The sample stage of our vacuum probe station weighs about 0.5 kg and runs from -160 to 450 °C. It stands on a flange at room temperature. Your part is the only support between the two. It must keep the stage centred as it grows and shrinks, and let in no more than 5 W at -160 °C.

Take the floor of the flange's seat as datum. That seat is a 24 mm bore, 1.5 mm deep, round a 22 mm passage. The stage has a matching 24 mm seat, also 1.5 mm deep, whose floor is 29 mm above the datum. Between them the flange's bore is 39 mm wide. Two 4 mm nitrogen tubes run up through the middle, parallel to the axis and 7.5 mm either side of it.

The stage closes the top. The space below the flange has no other way to be pumped out than through your part into the chamber. Both joints are permanent. We build 60 a year.

Heat leak and centring together point to one thin round tube: it grows evenly about its axis and has little section to conduct. Stainless 304 conducts poorly for a metal and can be vacuum brazed at both ends.

The tube is 23.94 mm outside and 23 mm inside, a wall of 0.47 mm and a section of 35 mm². Of its 29 mm length, 1.5 mm sits in each seat and 26 mm is free. At -160 °C it lets in 35 × 0.015 × 180 / 26 = 3.6 W. A 1 mm wall would let in about twice that and miss the limit. The weight of the stage, 5 N, is no load for it.

Bore and outside are turned from thick tube in one holding, so that the thin wall is even. The ends have 0.06 mm of play on diameter for the filler. Four 5 mm holes at mid-length let the space below be pumped. The nitrogen tubes pass 2 mm clear of the wall.

The model, in build123d:

```python
"""Support tube."""

from build123d import *

BRAZE_GAP = 0.06  # on diameter, between a turned end and its bored seat
PORT_Z = 33.5
COOLER_Z = -2
COOLER_COVER_T = 4.5
SUPPORT_D, SUPPORT_BORE, SUPPORT_Z, SUPPORT_LAP, SUPPORT_VENT = 24, 23, -34, 1.5, 5
SUPPORT_L = COOLER_Z - COOLER_COVER_T + SUPPORT_LAP - SUPPORT_Z
X, Y, Z = Vector(1, 0, 0), Vector(0, 1, 0), Vector(0, 0, 1)
UPRIGHT = (Align.CENTER, Align.CENTER, Align.MIN)


def at(point, normal=Z, along=None):
    """A place at point whose z is normal, and whose x is along."""
    return Plane(origin=point, z_dir=normal, x_dir=along).location


def within(frames, places):
    """Each of the places in each of the frames."""
    listed = lambda v: v if isinstance(v, list) else [v]
    return [frame * place for frame in listed(frames) for place in listed(places)]


def raised(places, height):
    return within(places, Pos(0, 0, height))


def port(angle, radius, height=PORT_Z):
    """A place on a port's axis: z points outward, y up."""
    return Rot(0, 0, angle) * at((radius, 0, height), X, Y)


def drill(places, d, depth):
    """Holes that run from each place against its z."""
    with Locations(*raised(places, -depth)):
        Cylinder(d / 2, depth, align=UPRIGHT, mode=Mode.SUBTRACT)


def plain_tube(outside, inside, length):
    with BuildPart() as tube:
        with BuildSketch():
            Circle(outside / 2)
            Circle(inside / 2, mode=Mode.SUBTRACT)
        extrude(amount=length)
    return tube.part


with BuildPart() as tube:
    add(plain_tube(SUPPORT_D - BRAZE_GAP, SUPPORT_BORE, SUPPORT_L))
    drill([port(angle, SUPPORT_D / 2, SUPPORT_L / 2) for angle in (45, 135)], SUPPORT_VENT, SUPPORT_D)  # the space below the flange is pumped through these

result = tube.part
```
